The drone's packed parachute needs a smooth open-topped box, so that it slides out without snagging. The pack is 78 × 100 × 80 mm, weighs 240 g and may stand above the rim. In a 5 g pull-up it presses down with about 12 N, and at launch aft with about 17 N; at landing it has already left the box.

Four M3 posts in a 72 × 93 mm rectangle (lengthwise by across) carry the box. Their tops and their middle are the datum. Room: 45 mm forward to a cross bar, 46 mm aft to a tube, 54 mm to each side, and 68 mm upward at the rear, under the lid's hook.

Two 3 mm cords run forward from the pack to the bar, 38 mm either side of the middle, between 43.8 and 56.2 mm up. A third leaves aft over the rim, near the middle. Ahead of the box, on the centreline and 32 mm up, is the camera's 18 mm thumb screw, which fingers must reach through the empty box. 200 a year.

Cords and fabric must not catch, so the box has plain walls and 4 mm outside corners. I print it in ASA, standing on its floor; the notches are open at the top and need no support.

Outside it measures 84 × 103 × 67 mm. The walls are 1.2 mm and the floor 1.6 mm, which leaves 81.6 × 100.6 mm for the pack. Four 3.4 mm holes in the floor take the post screws.

The front wall is cut down by 24 mm over a width of 86 mm, so both front cords run straight to their bar without touching an edge. In its middle a 50 mm wide opening goes down to 12 mm above the base, well below the thumb screw, so that fingers reach through. A notch in the rear rim, 44 mm wide and 6 mm deep, lets out the third cord.

Six corners point upward: two where the front cut meets the rim, two where the rear notch does, and two where the finger opening meets the front cut. Left sharp, they could catch a cord or the fabric, so they are rounded to 2 mm. The two corners at the foot of the notch have the same radius, so that the edge runs on smoothly all round. The edges of the rim and openings are rounded to 0.4 mm inside and outside, which leaves 0.4 mm of the wall flat between them.

The part in build123d (millimetres):

```python
"""Parachute liner."""

from build123d import *

LINER = (84, 103, 67)
LINER_HOLES = (72, 93)
LINER_WALL = 1.2
LINER_FLOOR = 1.6
BRIDLE_Y = 38
CLEAR_M3 = 3.4


def corners(length, width, x=0, y=0):
    return [(x + i * length / 2, y + j * width / 2) for i in (1, -1) for j in (1, -1)]


with BuildPart() as liner:
    with BuildSketch():
        RectangleRounded(*LINER[:2], 4)
    extrude(amount=LINER[2])
    with BuildSketch(Plane.XY.offset(LINER_FLOOR)):
        RectangleRounded(LINER[0] - 2 * LINER_WALL, LINER[1] - 2 * LINER_WALL, 4 - LINER_WALL)
    extrude(amount=LINER[2], mode=Mode.SUBTRACT)
    with Locations(*corners(*LINER_HOLES)):
        Cylinder(CLEAR_M3 / 2, 4, mode=Mode.SUBTRACT)
    with Locations((-LINER[0] / 2, 0, LINER[2])):
        Box(6, 44, 12, mode=Mode.SUBTRACT)  # the bridle's rear leg leaves here
    with BuildSketch(Plane.YZ.offset(LINER[0] / 2)):
        with Locations((0, LINER[2])):
            RectangleRounded(2 * BRIDLE_Y + 10, 48, 4)  # and its front legs here
            RectangleRounded(50, 110, 8)  # fingers reach the camera's screw
    extrude(amount=-3, mode=Mode.SUBTRACT)
    turns = [(BRIDLE_Y + 5, LINER[2]), (25, LINER[2] - 24), (22, LINER[2]), (22, LINER[2] - 6)]  # y, z of the corners at front cut, finger opening and rear notch
    fillet([e for e in liner.edges().filter_by(Axis.X) if (round(abs(e.center().Y)), round(e.center().Z)) in turns], 2)
    fillet([e for e in liner.edges() if e.bounding_box().min.Z > LINER_FLOOR + 1 and e.length > 1.5], 0.4)  # along the rim and openings, so that nothing catches

result = liner.part
```
